A servo motor drives a robot joint through a toothed belt. This part holds the motor on the joint's casting and lets the fitter tension the belt. Take the motor's axis as the datum.

- Motor: flange 60 mm square, 1.5 kg at most, pilot Ø50 and 2.5 mm high, four M5 threads on a Ø70 circle at 45°.
- Casting: four milled posts with M4 threads, at ±18 mm along the belt and ±38 mm across it. In one of the two places they face the motor, and their screws are driven from its side; in the other they stand beside the motor and face the pulley, and the screws come from there.
- The motor must shift 2 mm either way along the belt.
- The belt pulley starts 7.5 mm from the motor's flange. The part and the heads of the M5 screws have to fit in between.
- The belt pulls on the shaft with up to 200 N, in one of the two places 15° off the direction of travel.
- Dry, inside a closed housing. 3,000 a year.

The 7.5 mm in front of the flange sets the thickness. With 3 mm of plate, a 0.6 lock washer and a 2.75 button head, the stack is 6.35 mm and clears the pulley by about 1.1. The 2.5 mm pilot also stays inside the plate.

So it is a flat piece of 3 mm S235, laser cut and zinc plated, with no bend and no machining. It measures 66 x 92 mm. The long way runs across the belt, which brings the post screws out past the 60 mm flange, where a driver gets by the motor.

The motor centres in a 50.2 mm hole. Four slots, 8.5 x 4.5 mm, give an M4 screw its 2 mm either way. Friction holds the setting: four screws at about 2 kN each and a friction of 0.15 hold 1.2 kN against the belt's 200 N.

The model, in build123d:

```python
"""Large motor plate."""

from typing import NamedTuple
from build123d import *

PLATE = 3
CLEAR = {3: 3.4, 4: 4.5, 5: 5.5, 6: 6.6, 8: 9}


class Motor(NamedTuple):
    """AC servo motor. Its flange is z = 0, the shaft looks up."""
    square: float
    pilot: float
    circle: float
    thread: float
    shaft: float
    stator: float
    brake: float
    encoder: float


MOTOR_300 = Motor(60, 50, 70, 5, 14, 55, 25, 20)
LARGE_PLATE, LARGE_SLOTS = (66, 92), [(x, y) for x in (-18, 18) for y in (-38, 38)]
SLOT = 4  # travel that tensions a belt


def ring(place, circle, count, z=0, start=0):
    return [place * Rot(0, 0, start + 360 * k / count) * Pos(circle / 2, 0, z) for k in range(count)]


class Blank(NamedTuple):
    """A flat piece: corners (x, y, radius), holes (x, y, d) and windows (x, y, width, height, corner radius)."""
    corners: list
    holes: list
    windows: list


def box_corners(w, h, r):
    return [(a * w / 2, b * h / 2, r) for a, b in ((1, -1), (1, 1), (-1, 1), (-1, -1))]


def motor_holes(m, x=0.0):
    return [(x, 0, m.pilot + 0.2), *[(x + p.position.X, p.position.Y, CLEAR[m.thread]) for p in ring(Pos(), m.circle, 4, start=45)]]


def blank_face(blank):
    with BuildSketch() as flat:
        Polygon(*[c[:2] for c in blank.corners], align=None)
        for x, y, r in blank.corners:
            if r:
                fillet(flat.vertices().sort_by_distance((x, y, 0))[0], r)
        for x, y, d in blank.holes:
            with Locations((x, y)):
                Circle(d / 2, mode=Mode.SUBTRACT)
        for x, y, w, h, r in blank.windows:
            with Locations((x, y)):
                if 2 * r < min(w, h):
                    RectangleRounded(w, h, r, mode=Mode.SUBTRACT)
                else:
                    SlotOverall(max(w, h), min(w, h), rotation=90 * (h > w), mode=Mode.SUBTRACT)
    return flat.face()


LARGE_BLANK = Blank(box_corners(*LARGE_PLATE, 6), motor_holes(MOTOR_300), [(x, y, CLEAR[4] + SLOT, CLEAR[4], CLEAR[4] / 2) for x, y in LARGE_SLOTS])
blank = LARGE_BLANK
thickness = PLATE

with BuildPart() as piece:
    extrude(blank_face(blank), thickness, (0, 0, 1))

result = piece.part
```
